A hand-wound column lifts the reactor's head by 147 mm for service, and this block guides the head's upper end. Datum: the lead screw's axis at the underside of the head's bridge plate; x right, y back, z up.

The Tr16 screw passes freely. Two 16 mm rods at x ±26 run in bronze bushes, 20.04 outside and 40 long. The column has a channel from x -40.5 to 40.5, back to y 18; its front edges lie at y -22. The bridge rests on the block at z 0, in front of y -24, with M6 screws at x ±38, y -31. At the top of the travel the block's upper face must meet the column's end block, which starts at y -22, and stop the lift.

A 300 N head hangs 0.35 m in front, which pulls this block forward with about 590 N. Dry air, rare use; 12 a year.

The block has to run inside the channel yet carry a bridge in front of it, so its plan is a T. The rear part is 79 wide and reaches back to y 17, 1 mm clear of the channel all round. The front part is 105 wide and 14 thick, 2 mm clear of the column's edges, and holds the bridge's threads, 16 deep. The height is 70.

I mill it from 6061-T6 and ream both 20 mm bush seats in one set-up, since bushes out of line would jam on the rods. The bushes are pressed in from the top with 0.04 of grip. They take 590 / (2 × 16 × 40) = 0.46 MPa. Below them the seats stand 2 mm clear of the rods, so aluminium never rubs on steel.

An 18 mm hole gives the lead screw 1 mm all round. Behind the bridge the upper face stays flat and free, and serves as the stop.

The model, in build123d:

```python
"""Upper carriage. Here z = 0 is the block's underside, 70 below the brief's datum; x and y are the same."""

from build123d import *

RIGHT = (1, 0, 0)
DOWN = (0, 0, -1)
UP = (0, 0, 1)
CUT = Mode.SUBTRACT


def place(point, out=UP, across=None):
    """A frame with z along out; on an upright face x runs to the right and y up."""
    out = Vector(out).normalized()
    if across is None:
        across = RIGHT if abs(out.Z) > 0.999 else Vector(UP).cross(out)
    return Location(Plane(point, across, out))


def grid(xs, ys, z=0):
    return [(x, y, z) for x in xs for y in ys]


def level(points, z):
    return [(p[0], p[1], z) for p in points]


LEAD_IN = 0.5
LEAD_D = 16
COLUMN_Y = 352
COLUMN_W = 105
COLUMN_YS = (-22, 28)
COLUMN_RODS = grid((-26, 26), [0])
CARRIAGE_FRONT = -38
UPPER_CARRIAGE_H = 70
BUSH_D = 20
ARM_END = COLUMN_Y + CARRIAGE_FRONT
BRIDGE_SCREWS = grid((-38, 38), [ARM_END + 7])


def block(xs, ys, zs, mode=Mode.ADD, r=0):
    """A box between limits; r rounds the edges along z."""
    with BuildSketch(Plane.XY.offset(min(zs))) as plan:
        with Locations((sum(xs) / 2, sum(ys) / 2)):
            if r:
                RectangleRounded(abs(xs[1] - xs[0]), abs(ys[1] - ys[0]), r)
            else:
                Rectangle(abs(xs[1] - xs[0]), abs(ys[1] - ys[0]))
    extrude(plan.sketch, abs(zs[1] - zs[0]), mode=mode)


def rods(d, starts, way, length, mode=Mode.ADD):
    with Locations(*[place(start, way) for start in starts]):
        Cylinder(d / 2, length, align=(Align.CENTER, Align.CENTER, Align.MIN), mode=mode)


def disc(d, zs, mode=Mode.ADD, at=(0, 0)):
    rods(d, [(at[0], at[1], min(zs))], UP, abs(zs[1] - zs[0]), mode)


def drill(d, starts, way, depth):
    rods(d, starts, way, depth, CUT)


def seats(d, starts, way, depth):
    """Bores that fit, each with a lead-in."""
    for start in starts:
        turned([(0, 0), (d / 2 + LEAD_IN, 0), (d / 2, LEAD_IN), (d / 2, depth), (0, depth)], place(start, way), CUT)


def turned(outline, at=Location(), mode=Mode.ADD, arc=360):
    """An outline of (r, z), revolved about the z axis of at."""
    with BuildSketch(Plane(at * Plane.XZ.location)) as half:
        Polygon(*outline, align=None)
    revolve(half.sketch.faces(), Axis(at.position, Plane(at).z_dir), arc, mode=mode)


def carriage(high, mouth, way):
    """The bushes are pressed in from the face at mouth."""
    block((-COLUMN_W / 2, COLUMN_W / 2), (CARRIAGE_FRONT, COLUMN_YS[0] - 2), (0, high))
    block((-39.5, 39.5), (COLUMN_YS[0] - 2, 17), (0, high))
    disc(LEAD_D + 2, (0, high), CUT)
    seats(BUSH_D, level(COLUMN_RODS, mouth), way, high)


with BuildPart() as piece:
    carriage(UPPER_CARRIAGE_H, UPPER_CARRIAGE_H, DOWN)
    drill(6, [(x, y - COLUMN_Y, UPPER_CARRIAGE_H) for x, y, _ in BRIDGE_SCREWS], DOWN, 16)

result = piece.part
```
